To let a shop wheel its spraying machine away, a castor must be attachable inside each bottom corner of the frame. Measure from the inner corner where two 40 mm wide rails meet, their undersides level. The castor's four M8 bolts lie 22 and 104 mm along one rail, and 22 and 80 mm along the other. A 5 mm thick foot plate already fills the square under the post, right up to the datum corner. Each rail has a 4 mm vent for welding gas in the middle of its underside, 40 mm from one end. One castor may carry 860 N on a rough floor. The yearly need is 240, for left and right corners alike.

The bolts lie beside the rails, so the part has to reach inward from them. A 5 mm plate of stainless 304 laps 20 mm under both rails for welding and extends 125 mm into the bay. Its corner is cut back to leave 2 mm to the foot plate. The lapped edges run across the rails' vents and hide half of each. The weld therefore stops 10 mm short of a vent on either side, or it would shut the gas in. Such a gap is 24 mm long, and leaves 99 of the edge's 123 mm to weld.

The castor's centre is 51 mm from the nearer rail, and a swivelling wheel can trail some 40 mm further in. If that lap took everything, 860 × 91 N mm on a section 123 mm wide and 5 mm thick would give 153 MPa, which 304 bears, since it yields at about 205 MPa.

After laser cutting, the four holes are tapped M8 right through. The flat plate can then be turned over, and one shape serves all four corners.

CAD program (CadQuery, mm):

```python
"""Castor plate. Under each corner of the stand; its four bolts take a castor for moving the machine."""

import cadquery as cq

PLATE_T = 5
CASTOR_PLATE, CASTOR_LAP = 125, 20  # the lapped edges cross the rails' vents: the weld stops 10 short of a vent on either side
CASTOR_BOLTS = [(x, y) for x in (22, 104) for y in (22, 80)]  # from the inner corner of the rails

corner = (
    cq.Workplane("XY")
    .polyline([(2, -CASTOR_LAP), (CASTOR_PLATE, -CASTOR_LAP), (CASTOR_PLATE, CASTOR_PLATE), (-CASTOR_LAP, CASTOR_PLATE), (-CASTOR_LAP, 2), (2, 2)])
    .close()
    .extrude(PLATE_T)
    .edges("|Z")
    .fillet(3)
    .faces(">Z")
    .workplane(origin=(0, 0, 0))
    .pushPoints(CASTOR_BOLTS)
    .hole(8)
)

result = corner
```
